Two air jets on a vibrating bowl each need a small block that joins hose elbow and nozzle. One design has to serve both places, so with two per machine we need 120 a year.

Each block sits on a lug with a flat face 14 mm square and an M5 thread, 8 mm deep, in its middle. From that thread:

- The nozzle is a steel tube of 3 mm outside diameter. It hangs down parallel to the lug's face, its axis 6 mm in front of the face and 22 mm to the left as you face it.
- The hose elbow has an M5 stud 4 mm long and a 9 mm hexagon. It comes from that same side, level with the lug's thread.

Air is at 2 bar. Elbow and nozzle weigh 6 g together. The worse place is about 260 mm from the bowl's axis, where the bowl twists 0.2° each way at 120 Hz, square to the lug's face. Water and mild cleaner get on it.

One block turns the air from a level port into an upright nozzle, and one screw holds it. I mill it from 12 mm square bar in 304 stainless, which can be brazed and wiped wet.

The body is 24 mm long. Its 12 mm end face seats the elbow's 9 mm hexagon, and the M5 port is 7 mm deep for the 4 mm stud. From there a 2.5 mm passage leads on to the nozzle. The port's own 5 mm bore, carried that far, would cut away part of the nozzle's seat. The nozzle's hole is 3.1 mm, which leaves a thin gap for the braze. It ends 5 mm deep and goes on at 2.5 mm to 8.5 mm, so that the tube stops on the step and covers only the lowest 0.25 mm of the passage. A 3.1 mm hole of the full 8.5 mm would run right past the passage, with nothing to stop the tube: pushed home, the tube's wall would shut off the air.

Beside the body the bar is stepped down to a 3 mm tab with a 5.5 mm hole, so a short M5 screw reaches the lug. The shaking is 0.91 mm x (754/s)² = 516 m/s². On about 32 g that makes 16 N, some 18 mm beyond the screw's head. In the 12 x 3 tab this is 16 x 18 / 18 = 16 N/mm², which is low enough for endless shaking.

The part in FreeCAD (millimetres):

```python
"""Selector jet holder. Carries a nozzle and its hose elbow; each bowl has two. The origin is the middle of the lug's face; x points away from the lug and z up."""

import FreeCAD as App
import Part
from FreeCAD import Vector

CLEAR = {3: 3.4, 4: 4.5, 5: 5.5, 6: 6.6, 8: 9, 10: 11}  # clearance holes by thread
SEAM = 0.1
JET_BODY = 12
JET_TAB_T = 3
JET_PORT_Y = -32
JET_NOZZLE_Y = -22
NOZZLE_D = 3
NOZZLE_SEAT = 1  # the step that stops the nozzle lies this far below the port's axis
JET_TAB_END, JET_BODY_END, JET_PORT_DEPTH, JET_PASSAGE = 7, -8, 7, 2.5
X, Y, Z = Vector(1, 0, 0), Vector(0, 1, 0), Vector(0, 0, 1)

half = JET_BODY / 2
body = Part.makeBox(JET_BODY, JET_BODY_END - JET_PORT_Y, JET_BODY, Vector(0, JET_PORT_Y, -half))
tab = Part.makeBox(JET_TAB_T, JET_TAB_END - JET_BODY_END, JET_BODY, Vector(0, JET_BODY_END, -half))
part = body.fuse(tab).removeSplitter()

port = Vector(half, JET_PORT_Y, 0)
part = part.cut(Part.makeCylinder(CLEAR[5] / 2, JET_TAB_T, Vector(0, 0, 0), X))
part = part.cut(Part.makeCylinder(5 / 2, JET_PORT_DEPTH, port, Y))
part = part.cut(Part.makeCylinder(JET_PASSAGE / 2, JET_NOZZLE_Y - JET_PORT_Y, port, Y))

nozzle_r = (NOZZLE_D + SEAM) / 2
part = part.cut(Part.makeCylinder(nozzle_r, half - NOZZLE_SEAT, Vector(half, JET_NOZZLE_Y, -half), Z))
part = part.cut(Part.makeCylinder(JET_PASSAGE / 2, half + JET_PASSAGE, Vector(half, JET_NOZZLE_Y, -half), Z))
part = part.cut(Part.makeCone(JET_PASSAGE / 2, 0, 0.3 * JET_PASSAGE, Vector(half, JET_NOZZLE_Y, JET_PASSAGE), Z))

result = part
Part.show(result)
```
